This slider locks a pry bar's swinging head. The datum is a fixed 4 mm cross pin, x toward the head, z up. It runs in an 11.2 mm slot, open on top, from x = -23 to 26. The floor is at z = -7 behind the pin and z = 1 ahead of it, with a well between x = -17.6 and 15.6 down to z = -18.65. The head's hub turns about x = 40, with a 30 mm radius, from z = -18.5 to -1.5. Its notches are 7.5 mm wide at the rim and 4.5 mm deep, each flank leaning 6°. A 5.5 mm spring pushes the slider forward along z = -11.5. Its fixed end is at x = -16.9, it is 16 mm long when locked, and it goes solid at 8.4 mm. A gloved thumb draws the slider back. The notch presses sideways with 16.7 kN. Greasy and gritty; 20,000 a year.

The nose takes 16.7 kN on its flanks, so it is as tall as the hub is thick: about 35 mm² of contact at some 480 MPa. That needs 42CrMo4 at 47 HRC. Investment casting gives the hump, the thumb ribs and the pin slot in one go; only the nose is milled, the spring's hole drilled and the sides ground to 11.05 mm, which leaves 0.15 mm in the slot.

The nose enters 4 mm and its 6° flanks seat 0.5 mm before the notch floor. The pin slot, 9.8 × 4.6 mm, allows 5 mm back, which clears the rim by 1 mm and leaves the spring at 11 mm, short of solid. It also allows 0.8 mm forward, so the pin never holds a worn nose off its flanks.

The spring sits in a 6 mm hole in the back. The body runs 0.15 mm above the floor of the well, which supports it under the thumb, and a tongue covers the front of the well.

CAD program (OpenSCAD, mm):

```openscad
// Pawl.

$fn = 96;

HUB_R = 30;
HUB_T = 17;
NOTCH_W = 7.5;
FLANK_ANGLE = 6;  // the nose seats on both flanks without play, and friction holds it there under load
GAP = HUB_T + 0.3;
PIN_X = -40;
PIN_Z = 10;
PIN_D = 4;
SLOT_W = 11.2;
// the slot's floors behind and in front of the pin
PAD_FLOOR = 3;
TONGUE_FLOOR = 11;
WELL_FROM = -52;
PAWL_W = SLOT_W - 0.15;
PAWL_CHAMFER = 0.4;
PAWL_PLAY = 0.15;
// the slot clears the free pin and lets a worn nose seat deeper
STROKE = 5;
TAKE_UP = 0.8;
PIN_SLOT_W = PIN_D + 0.6;
NOSE_L = 4;
NOSE_R = 1.5;
FLARE_R = 3.2;
TONGUE_R = 1;
PAD_X = -16;
PAWL_BACK = -7;
PAWL_FRONT = 23.5;
NOSE_X = -PIN_X - HUB_R + NOSE_L;
PAD_Z = PAD_FLOOR + PAWL_PLAY - PIN_Z;
FOOT_Z = -GAP / 2 + PAWL_PLAY - PIN_Z;
TONGUE_Z = TONGUE_FLOOR + PAWL_PLAY - PIN_Z;
// x, z, corner radius
PAWL_SIDE = [
    [PAD_X, PAD_Z, 1], [PAWL_BACK, PAD_Z, 1], [PAWL_BACK, FOOT_Z, 1], [PAWL_FRONT, FOOT_Z, 0],
    [PAWL_FRONT, 3.5, 1], [1, 9.5, 11], [-8, 4.5, 5], [PAD_X, 6, 1.5]
];
// on the pad
RIBS = 3;
RIB_X = -12;
RIB_Z = 5.2;
RIB_PITCH = 2.4;
RIB_R = 0.8;
RIB_L = 9;
RIB_SLOPE = -10;
SPRING_D = 5.5;
SPRING_L = 16;
POCKET_D = 6;
POINT_ANGLE = 118;
SPRING_Z = -1.5;
SPRING_X = WELL_FROM - sqrt(pow(SLOT_W, 2) - pow(SPRING_D, 2)) / 2;
POINT_X = SPRING_X + SPRING_L + SPRING_D / 2 / tan(POINT_ANGLE / 2) - PIN_X;

function direction(angle) = [cos(angle), sin(angle)];

// The angle of the outward normal of the edge from p to q.
function normal_angle(p, q) = atan2(q[1] - p[1], q[0] - p[0]) - 90;

// Points of a counterclockwise outline with each corner rounded to its own radius, then moved inwards by inset.
function outline(corners, inset = 0) = [
    for (i = [0 : len(corners) - 1])
        let (
            n = len(corners),
            corner = corners[i],
            p = [corner[0], corner[1]],
            r = corner[2],
            start = normal_angle(corners[(i + n - 1) % n], corner),
            end = normal_angle(corner, corners[(i + 1) % n]),
            turn = (end - start + 540) % 360 - 180,
            mitre = direction(start + turn / 2) / cos(turn / 2),
            bend = sign(turn) * r,
            steps = ceil($fn * abs(turn) / 360)
        )
        each r == 0
            ? [p - inset * mitre]
            : [for (k = [0 : steps]) p - bend * mitre + (bend - inset) * direction(start + turn * k / steps)]
];

function other_side(corners) = [
    for (i = [len(corners) - 1 : -1 : 0]) [corners[i][0], -corners[i][1], corners[i][2]]
];

// Half the width between a notch's flanks, r out from the pivot.
function notch_half(r) = NOTCH_W / 2 - (HUB_R - r) * tan(FLANK_ANGLE);

// A solid through the outline at each level, given from the bottom up as [z, inset].
module loft(corners, levels) {
    n = len(outline(corners));
    top = (len(levels) - 1) * n;
    points = [for (level = levels) for (p = outline(corners, level[1])) [p[0], p[1], level[0]]];
    sides = [
        for (base = [0 : n : top - n]) for (i = [0 : n - 1])
            let (a = base + i, b = base + (i + 1) % n)
            each [[a, a + n, b + n], [a, b + n, b]]
    ];
    polyhedron(
        points = points,
        faces = concat([[for (i = [0 : n - 1]) i]], sides, [[for (i = [n - 1 : -1 : 0]) top + i]]),
        convexity = 6
    );
}

// The room round the nose, under the tongue. The flanks match a notch's, and flare to the pawl's full width.
module beside_nose() {
    root = NOSE_X - NOSE_L - FLARE_R;
    tip = NOSE_X;
    side = [
        [tip, -notch_half(-PIN_X - tip), NOSE_R],
        [root, -notch_half(-PIN_X - root), FLARE_R],
        [root, -PAWL_W, 0],
        [PAWL_FRONT + 2, -PAWL_W, 0]
    ];
    steps = $fn / 4;
    rounding = [
        for (k = [0 : steps])
            let (a = 90 * k / steps)
            [TONGUE_Z - TONGUE_R * (1 - sin(a)), TONGUE_R * (1 - cos(a))]
    ];
    loft(concat(side, other_side(side)), concat([[TONGUE_Z - 2 * HUB_T, 0]], rounding));
}

module pin_slot() {
    travel = STROKE + TAKE_UP + PIN_D - PIN_SLOT_W;
    translate([(STROKE - TAKE_UP) / 2, 0, 0])
        rotate([90, 0, 0])
            hull()
                for (x = [-travel / 2, travel / 2])
                    translate([x, 0, 0])
                        cylinder(d = PIN_SLOT_W, h = 2 * PAWL_W, center = true);
}

// ribs for the thumb
module ribs() {
    translate([RIB_X, 0, RIB_Z])
        rotate([90, 0, 0])
            rotate(RIB_SLOPE)
                for (i = [0 : RIBS - 1])
                    translate([(i - (RIBS - 1) / 2) * RIB_PITCH, 0, 0])
                        cylinder(r = RIB_R, h = RIB_L, center = true);
}

module pawl_casting() {
    difference() {
        rotate([90, 0, 0])
            loft(PAWL_SIDE, [
                [-PAWL_W / 2, PAWL_CHAMFER],
                [-PAWL_W / 2 + PAWL_CHAMFER, 0],
                [PAWL_W / 2 - PAWL_CHAMFER, 0],
                [PAWL_W / 2, PAWL_CHAMFER]
            ]);
        pin_slot();
        beside_nose();
    }
    ribs();
}

// drilled seat for the spring
module spring_seat() {
    shoulder = POINT_X - POCKET_D / 2 / tan(POINT_ANGLE / 2);
    translate([0, 0, SPRING_Z - PIN_Z])
        rotate([0, 90, 0])
            rotate_extrude()
                polygon([
                    [0, PAWL_BACK - 1], [POCKET_D / 2, PAWL_BACK - 1],
                    [POCKET_D / 2, shoulder], [0, POINT_X]
                ]);
}

difference() {
    pawl_casting();
    spring_seat();
}
```
